- Turns a rover's soil scoop: takes torque from a gearmotor and passes it to the scoop's arm.
- Datum: middle of the fork that carries it; positive toward the motor.
- Two plain bushes, 6.04 mm bore, from 4.2 to 10.2 mm either side.
- Arm: held by a friction ring, 5.92 mm inside, from −3.5 to +3.5, which slips at 0.75 N m.
- Lip seal for a 6 mm shaft, +10.2 to +12.4.
- Fork: ends at −13.5; on the motor side its face is at +12.5.
- Motor shaft: 3 mm with one flat, tip at +17, motor face at +29.5. A 1.5 mm key reaches in from the side at +20, through a 2 mm hole.
- Room around the motor end: 17 mm diameter.
- Swings 220°; abrasive dust, damp soil.
- Two a year.

Torque is limited to 0.75 N m, which puts only 18 MPa of shear in a 6 mm shaft (16 × 750 / (π × 5.97³)). Corrosion and a smooth running surface matter more, so it is turned from 303 stainless, which cuts cleanly.

One plain journal, 5.97 mm across, runs through seal, bushes and friction ring, so it is pushed in from the motor's side. It ends at −12, inside the fork.

A 6 mm shaft has too little wall around a 3 mm bore for a set screw's thread, so the motor end grows to a 10 mm head from +13 to +24. Its 8 mm deep bore takes 7 mm of the motor's shaft. An M3 set screw at +20, in line with the key's opening, bears on the flat. The head's shoulder stands 0.5 mm off the fork's face.

Head and bore are cut in one chucking, the journal in a second.

CAD program (FreeCAD, mm):

```python
"""Scoop axle. Origin: the middle of the fork; z toward the motor."""

import FreeCAD as App
import Part
from FreeCAD import Vector

SCOOP_SOCKET = (3, 8)
FORK_HALF = 13.5
SCOOP_COUPLING = 20
X = Vector(1, 0, 0)


def half_section(corners):
    """A turned piece's section from corners (diameter, z) or (diameter, z, chamfer)."""
    points = []
    for before, corner, after in zip([corners[-1], *corners], corners, [*corners[1:], corners[0]]):
        here = Vector(corner[0] / 2, 0, corner[1])
        if len(corner) == 3:
            for n in (before, after):
                toward = Vector(n[0] / 2, 0, n[1]) - here
                toward.normalize()
                points.append(here + toward * corner[2])
        else:
            points.append(here)
    return Part.Face(Part.makePolygon(points + points[:1]))


head, end = FORK_HALF - 0.5, SCOOP_COUPLING + 4
bore, depth = SCOOP_SOCKET
section = half_section([(0, -12), (5.97, -12, 0.5), (5.97, head), (10, head, 0.3), (10, end, 0.3), (bore, end, 0.3), (bore, end - depth), (0, end - depth)])
axle = section.revolve(Vector(0, 0, 0), Vector(0, 0, 1), 360)
axle = axle.cut(Part.makeCylinder(3 / 2, 5, Vector(0, 0, SCOOP_COUPLING), X))

result = axle
Part.show(result)
```
